A servo's position sensor must follow its output shaft with no lost motion; this small piece joins the two. Datum: the roof of the pocket in the steel output shaft, on the axis, measuring downward.

The pocket is a round-ended slot, 5 mm long and 3.2 mm wide, open below, and 2.6 mm deep. The piece goes in from below and has to stay there. The output shaft is then lowered over the sensor's shaft, whose end is a blade: 2.8 mm diameter with two flats 1.5 mm apart, its tip 0.3 mm below the roof and its flats 2.6 mm long. It enters blind, along the axis, and has to come out again for repairs.

The load is only the sensor's own drag, over 95 degrees each way. There is grease about. We need 3,000 a year.

At the blade's corner, 1.2 mm along the flat from its middle, a gap of just 0.02 mm would be about a degree of lost steering. Machined fits can't promise none, so the piece has to give. I mould it in acetal, which yields locally, slides well and isn't harmed by grease.

The outside is 0.06 mm larger than the pocket each way, so it holds by its own press, and a 0.3 mm chamfer starts it. At 2.5 mm tall it fits wholly inside.

The slot is 3.5 x 1.7 mm, clear of the blade everywhere except at four small ribs. As moulded they stand 1.42 mm apart. The press into the pocket closes the slot by up to 0.06 mm, which brings them to 1.36 mm, so the blade's 1.5 mm crushes each by 0.04 to 0.07 mm, at most half of its 0.14 mm height. Ribs need far less force than a whole tight slot.

Since the blade enters blind, the mouth flares at 45 degrees to 4.1 x 2.3 mm. The walls are 0.78 mm, and everything draws along one axis.

The model, in build123d:

```python
"""Sensor coupler. z = 0 is its lower end, with the blade's mouth, 2.5 mm below the pocket's roof; z runs up to the roof."""

from build123d import *

LEAD_IN = 0.3
KEY_W = 3.2
KEY_L = 5
COUPLER_H, COUPLER_WALL, COUPLER_GRIP, CRUSH_X, CRUSH_R, CRUSH = 2.5, 0.75, 0.06, 0.75, 0.25, 0.04
BLADE_T = 1.5


def face_at(shape, z):
    """The largest level face at z."""
    return shape.faces().filter_by(Plane.XY).filter_by(lambda f: abs(f.center().Z - z) < 1e-4).sort_by(SortBy.AREA)[-1]


def rim_at(shape, z):
    return face_at(shape, z).outer_wire().edges()


def slot_lead_in(length, width, size=LEAD_IN):
    """The 45 degree mouth of a slot along x that runs up from z = 0."""
    with BuildPart(mode=Mode.PRIVATE) as mouth:
        with BuildSketch():
            SlotOverall(length + 2 * size, width + 2 * size)
        extrude(amount=size, taper=45)
    return mouth.part


def coupler_outside():
    with BuildPart(mode=Mode.PRIVATE) as body:
        with BuildSketch():
            SlotOverall(KEY_L + COUPLER_GRIP, KEY_W + COUPLER_GRIP)
        extrude(amount=COUPLER_H)
        chamfer(rim_at(body, COUPLER_H), LEAD_IN)
    return body.part


def coupler_slot():
    """The blade's room between the ribs; its mouth at z = 0 leads the blade onto them."""
    length, width, crest = KEY_L - 2 * COUPLER_WALL, KEY_W - 2 * COUPLER_WALL, BLADE_T / 2 - CRUSH
    with BuildPart(mode=Mode.PRIVATE) as slot:
        with BuildSketch():
            SlotOverall(length, width)
            with GridLocations(2 * CRUSH_X, 2 * (crest + CRUSH_R), 2, 2):
                Circle(CRUSH_R, mode=Mode.SUBTRACT)
        extrude(amount=COUPLER_H)
        add(slot_lead_in(length - 2 * CRUSH_R, width - 2 * CRUSH_R, CRUSH_R + LEAD_IN))
    return slot.part


with BuildPart() as coupler:
    add(coupler_outside())
    add(coupler_slot(), mode=Mode.SUBTRACT)

result = coupler.part
```
